Cables to a robot's wrist pass through a hollow shaft that spins at up to 3,800 rpm, and they need a fixed lining that keeps them off it while they twist 180° each way and push sideways with about 5 N. Measured from the gear unit's back face, the shaft has a 22 mm bore and runs from 1.3 to 77 mm on one side; on the other, the aluminium link that carries the lining has a recess 38.2 mm across and 2 mm deep, then a 21 mm bore 5 mm long, and the gear unit's cover, with a 28 mm hole, closes over the recess. Two cables of 5.5 mm, two of 4 mm and a 3 mm wire go through, and plugs 11 and 9 mm across must pass one after the other; 300 linings are needed a year.

The lining has to fit between an 11 mm plug lying beside a 5.5 mm cable, 16.5 mm together, and a spinning 22 mm bore. An 18 mm bore and a 21 mm outside leave a 1.5 mm wall and 0.5 mm of air all round.

I turn it from acetal, which lets the cables slide and does no harm if it ever brushes the shaft. The free part is 79 mm long, 2 mm past the shaft's end, so no cable meets a turning edge. A 5 N push bends its tip by 5 × 79³ / (3 × 2,800 × 4,394) = 0.07 mm, well inside the gap.

A 5 mm spigot, 0.06 mm oversize, presses into the link. A flange 38 mm across and 2 mm thick fills the recess. The gear unit's cover overlaps it by 5 mm all round, so the tube can't creep out even if the press fit relaxes.

The part in FreeCAD (millimetres):

```python
"""J4 guard tube."""

import FreeCAD as App
import Part
from FreeCAD import Vector

LEAD_IN = 0.5
PRESS = 0.06
TUBE_FLANGE = 2
TUBE_SPIGOT = 5
GUARD_TUBES = {"J1": (33, 29, 56, 102), "J4": (21, 18, 38, 79)}  # outside, bore, flange, length


def eased(profile, size=LEAD_IN):
    """A profile of (radius, z), counter-clockwise, with its square outer corners chamfered."""
    out = []
    for before, here, after in zip(profile[-1:] + profile[:-1], profile, profile[1:] + profile[:1]):
        p = Vector(here[0], here[1], 0)
        a = Vector(before[0], before[1], 0) - p
        b = Vector(after[0], after[1], 0) - p
        square = abs(a.dot(b)) < 0.1 * a.Length * b.Length and b.cross(a).z > 0
        if square and here[0] > 0 and min(a.Length, b.Length) > 2.4 * size:
            for v in (a, b):
                corner = p + v * (size / v.Length)
                out.append((corner.x, corner.y))
        else:
            out.append(here)
    return out


def half_section(profile):
    points = [Vector(r, 0, z) for r, z in profile]
    return Part.Face(Part.makePolygon(points + points[:1]))


def guard_tube_profile(joint):
    """The spigot is pressed into the link, and the reducer's back, z = 0, shuts the flange in: the tube stands still, clear of the hollow shaft."""
    outside, bore_d, flange, long = GUARD_TUBES[joint]
    spigot, top = (outside + PRESS) / 2, TUBE_FLANGE + TUBE_SPIGOT
    return eased([(bore_d / 2, -long), (outside / 2, -long), (outside / 2, 0), (flange / 2, 0), (flange / 2, TUBE_FLANGE), (spigot, TUBE_FLANGE), (spigot, top), (bore_d / 2, top)])


profile = guard_tube_profile("J4")

result = half_section(profile).revolve(Vector(0, 0, 0), Vector(0, 0, 1), 360)
Part.show(result)
```
